The motor in each drive wheel of our mower is open on the side that faces the machine. We need the plate that closes it, turns with the wheel and carries the inner bearing. Water and grit from the lawn must stay out for years.

Axial places count outward from the wheel's inner face, with negative values toward the machine:
- Drum: 140 mm bore, with its face at 3 mm and five M4 threads on radius 77. The magnet ring inside starts at 10 mm.
- Bearing: 35 mm outside, 10 wide, from 1 to 11 mm. Its outer ring turns.
- Shaft seal: 28 mm outside, 5 wide, from −4 to 1 mm, on a fixed 17 mm axle.
- O-ring toward the drum: 137 mm bore, 2 mm cord.
- Fixed windings: from 7 mm, between radii 45 and 61.
- A fixed washer, 26 mm across, with its face at −6.5 mm.

A knock can put 770 N on the wheel. Yearly need: 80,000.

Bearing, seal and spigot must run true to each other, so all their seats are cut in one chucking. The blank is die-cast in A380 with 0.5 mm of stock on the seats.

The spigot is 139.94 mm in the drum's 140 mm bore and sets the plate's centre; the screws only clamp. Its groove is 1.55 mm deep, which leaves 1.58 mm for the 2 mm cord, a squeeze of 21%. The spigot ends at 9 mm, 1 mm short of the magnets.

The bearing seat is 34.98 mm, a press fit for a ring that turns under load. The shaft seal sits right behind it, and a lip 1.8 mm thick shields the seal from grit. That lip ends 0.7 mm from the fixed washer.

The web is 2.5 mm thick and clears the windings by 4.5 mm. Fifteen ribs stiffen it from outside, where there is room. Ears at the rim take the five screws.

The model, in build123d:

```python
"""Inner plate."""

import functools
import math
from build123d import *

def polar(radius, angle, centre=(0, 0)):
    return centre[0] + radius * math.cos(math.radians(angle)), centre[1] + radius * math.sin(math.radians(angle))


def ring_of(count, radius, start=0, centre=(0, 0)):
    return [polar(radius, start + 360 * k / count, centre) for k in range(count)]


def lean(height, draft):
    """How far a drafted wall leans over its height."""
    return abs(height) * math.tan(math.radians(draft))


def rect(x0, x1, y0, y1, r=0):
    return [(x0, y0, r), (x1, y0, r), (x1, y1, r), (x0, y1, r)]


COVER = 2.5
RIB = 1.6
FINE = 0.6
PLATE_SCREWS = ring_of(5, 77)
STATOR_Z = (11, 27)
RING_D = 140
RING_Z = (10, 28)
BEARING_6003, SEAL_D, SEAL_W = (17, 35, 10), 28, 5
WHEEL_SEAT = BEARING_6003[1] - 0.02
BARREL_Z0 = 3
STOCK = 0.5
PLATE_GROOVE = (4.8, 2.65, 1.55)


def outline(corners, z=0.0, grow=0.0):
    """A closed wire through corners (x, y, radius), counter-clockwise, moved outward by grow."""
    spots, bends = [Vector(c[0], c[1], z) for c in corners], []
    for k, spot in enumerate(spots):
        a, b = (spot - spots[k - 1]).normalized(), (spots[(k + 1) % len(spots)] - spot).normalized()
        turn = math.atan2(a.cross(b).Z, a.dot(b))
        out = Vector(a.Y + b.Y, -a.X - b.X) / (1 + a.dot(b))
        spot += out * grow
        r = max(corners[k][2] + math.copysign(1, turn) * grow, 0.3) if len(corners[k]) > 2 and corners[k][2] else 0
        back = r * math.tan(abs(turn) / 2)
        bends.append((spot - a * back, spot + (b - a).normalized() * r * (1 / math.cos(turn / 2) - 1), spot + b * back, r))
    edges = []
    for (start, middle, end, r), after in zip(bends, bends[1:] + bends[:1]):
        edges += [Edge.make_three_point_arc(start, middle, end)] if r else []
        edges.append(Edge.make_line(end, after[0]))
    return Wire(edges)


def blend(*wires):
    """A solid with straight flanks through the wires."""
    return Solid.make_loft(list(wires), ruled=True)


def pad(corners, z0, z1, draft=0.0, grow=0.0):
    """The outline extruded from z0 to z1; with draft it narrows toward z1."""
    if not draft:
        return Solid.extrude(Face(outline(corners, z0, grow)), (0, 0, z1 - z0))
    return blend(outline(corners, z0, grow), outline(corners, z1, grow - lean(z1 - z0, draft)))


def rod(d, z0, z1, at=(0, 0), draft=0.0):
    """A round pad or hole of diameter d at z0; with draft it narrows toward z1."""
    plane = Plane((at[0], at[1], z0), x_dir=(1, 0, 0), z_dir=(0, 0, z1 - z0))
    if not draft:
        return Solid.make_cylinder(d / 2, abs(z1 - z0), plane)
    return Solid.make_cone(d / 2, d / 2 - lean(z1 - z0, draft), abs(z1 - z0), plane)


def rib(a, b, tip, root, width=RIB, draft=FINE):
    """A rib from a to b, of that width at its tip."""
    length, angle = math.dist(a, b), math.degrees(math.atan2(b[1] - a[1], b[0] - a[0]))
    return Pos(*a) * Rot(0, 0, angle) * pad(rect(0, length, -width / 2, width / 2), tip, root, -draft)


def turned(profile, at=(0, 0), start=0, angle=360):
    """The profile (radius, z) revolved about an upright axis."""
    face = Face(Wire.make_polygon([(r, 0, z) for r, z in profile]))
    return Pos(*at) * Rot(0, 0, start) * Solid.revolve(face, angle, Axis.Z)


def spun(shape, count, start=0):
    return [Rot(0, 0, start + 360 * k / count) * shape for k in range(count)]


def cut(*tools):
    add(list(tools), mode=Mode.SUBTRACT)


@functools.cache
def plate_casting():
    """The inner plate as it leaves the die."""
    seat, seal, spigot, top = BEARING_6003[1] / 2 - STOCK, SEAL_D / 2 - STOCK, RING_D / 2 + STOCK, STATOR_Z[0]
    floor = top - BEARING_6003[2]
    with BuildPart() as part:
        with BuildSketch(Plane.XZ):
            Polygon((9.5, floor - SEAL_W - 1.8), (seal + 3.3, floor - SEAL_W - 1.8), (seal + 3.6, -2), (seat + 3.6, -2), (seat + 3.8, 0), (spigot + 3, 0), (spigot + 2.9, BARREL_Z0 + STOCK),
                    (spigot, BARREL_Z0 + STOCK), (spigot - 0.2, RING_Z[0] - 1), (spigot - 4.5, RING_Z[0] - 1), (spigot - 5, COVER), (seat + 4, COVER), (seat + 3.4, top - 1), (seat, top - 1),
                    (seat - 0.4, floor + STOCK), (seal, floor + STOCK), (seal - 0.3, floor - SEAL_W + STOCK), (9.7, floor - SEAL_W + STOCK), align=None)
        revolve()
        add([Rot(0, 0, math.degrees(math.atan2(y, x))) * pad(rect(spigot + 1, math.hypot(x, y) + 5.2, -5.2, 5.2, 3), 0, BARREL_Z0 + STOCK, 2) for x, y in PLATE_SCREWS])
        add(spun(rib((seal + 2, 0), (spigot - 6, 0), -3.5, 0.5, 2, 3), 3 * len(PLATE_SCREWS)))
        cut(*[rod(4.5, -1, 5, at) for at in PLATE_SCREWS])
    return part.part


seat, seal, spigot, top = WHEEL_SEAT / 2, SEAL_D / 2, RING_D / 2 - 0.03, STATOR_Z[0]
floor, (start, width, depth) = top - BEARING_6003[2], PLATE_GROOVE
with BuildPart() as part:
    add(plate_casting())
    cut(turned([(0, top), (seat + 0.5, top), (seat + 0.5, top - 1), (seat, top - 1.5), (seat, floor), (seal + 0.4, floor), (seal, floor - 0.4), (seal, floor - SEAL_W), (0, floor - SEAL_W)]))
    cut(turned([(spigot - 0.5, top), (spigot - 0.5, RING_Z[0] - 1), (spigot, RING_Z[0] - 1.5), (spigot, start + width), (spigot - depth, start + width), (spigot - depth, start), (spigot, start),
                (spigot, BARREL_Z0), (90, BARREL_Z0), (90, top)]))

result = part.part
```
